This is the first gear in the drive of a battery toy. It sits on the motor's shaft and turns a 40-tooth wheel at a ratio of 3.33.

All distances are from the motor's front face. The shaft is 2.0 mm in diameter, knurled, and ends at 8.2 mm. The wheel has module 0.5, a 20 degree pressure angle and a profile shift of -0.3. Its axis is 13 mm away and its teeth lie from 5.85 to 8.35 mm. The gearbox wall and the motor's boss end at 1.6 mm, and a fixed plate begins at 9.95 mm. Below the wheel's teeth, its hub leaves 10.5 mm of radius free.

The motor runs both ways at about 5,800 rpm and stalls at 2.6 mN m. The gear must not creep along the shaft or slip. Quantity: 100,000 a year.

A ratio of 3.33 to 40 teeth means 12 teeth. So few would be undercut, so they get a profile shift of +0.3. This cancels the wheel's -0.3 and keeps the 13 mm centres.

The load is small: 2.6 mN m at 3 mm radius is 0.9 N. Acetal moulded to size carries it and runs quietly at motor speed.

The bore is 1.94 mm, a press fit on the knurled shaft over 6.1 mm, with a lead-in. It ends in a 0.8 mm floor, so the pinion is pushed on until the shaft bottoms and can't be set at the wrong height. The teeth are 3.9 mm long and pass the wheel by at least 0.6 mm on each side.

Behind them is a 15 mm disc, 3 mm deep, which takes the gate on its edge and keeps it off the teeth. A ring-shaped recess thins it to 1.5 mm. It stops 0.75 mm short of the wheel.

The part in CadQuery (millimetres):

```python
"""Motor pinion. z runs away from the motor, from the disc's rear face, which lies 2.1 mm from the motor's front face."""

import math
import cadquery as cq

LEAD = 0.3


def polar(start, length, angle):
    return (start[0] + length * math.cos(math.radians(angle)), start[1] + length * math.sin(math.radians(angle)))


MODULE, SHIFT, BACKLASH = 0.5, 0.3, 0.12
PINION = 12
SHAFT_D = 2
GRIP = 0.06
HUB_FLOOR = 0.8
PRESS_BORE = SHAFT_D - GRIP


def teeth(count, shift, start):
    """An involute wheel's outline, with a tooth on the x axis."""
    pitch = MODULE * count / 2
    base, tip, root = pitch * math.cos(math.radians(20)), pitch + MODULE * (1 + shift), pitch - MODULE * (1.25 - shift)
    involute = lambda r: math.tan(a := math.acos(min(base / r, 1))) - a
    thick = MODULE * (math.pi / 2 + 2 * shift * math.tan(math.radians(20))) - BACKLASH / 2
    half = lambda r: math.degrees(thick / (2 * pitch) + involute(pitch) - involute(r))
    low = max(base, root)
    middle = (low + tip) / 2
    spot = lambda k, r, side: polar((0, 0), r, 360 * k / count + side * half(r))
    outline = cq.Workplane("XY", origin=(0, 0, start)).moveTo(*spot(-1, root, 1))
    for k in range(count):
        outline = (
            outline.lineTo(*spot(k, root, -1))
            .lineTo(*spot(k, low, -1))
            .threePointArc(spot(k, middle, -1), spot(k, tip, -1))
            .lineTo(*spot(k, tip, 1))
            .threePointArc(spot(k, middle, 1), spot(k, low, 1))
            .lineTo(*spot(k, root, 1))
        )
    return outline.close()


def bore(d, depth):
    """A bore with a lead-in at its start, where the shaft enters."""
    return (
        cq.Workplane("XZ")
        .polyline([(0, 0), (d / 2 + LEAD, 0), (d / 2, LEAD), (d / 2, depth), (0, depth)])
        .close()
        .revolve(360, (0, 0), (0, 1))
    )


pinion = (
    cq.Workplane("XY")
    .circle(7.5)
    .extrude(3)
    .cut(cq.Workplane("XY").circle(12.4 / 2).circle(5 / 2).extrude(1.5))
    .union(teeth(PINION, SHIFT, 3).extrude(6.9 - 3))
    .cut(bore(PRESS_BORE, 6.9 - HUB_FLOOR))
)

result = pinion
```
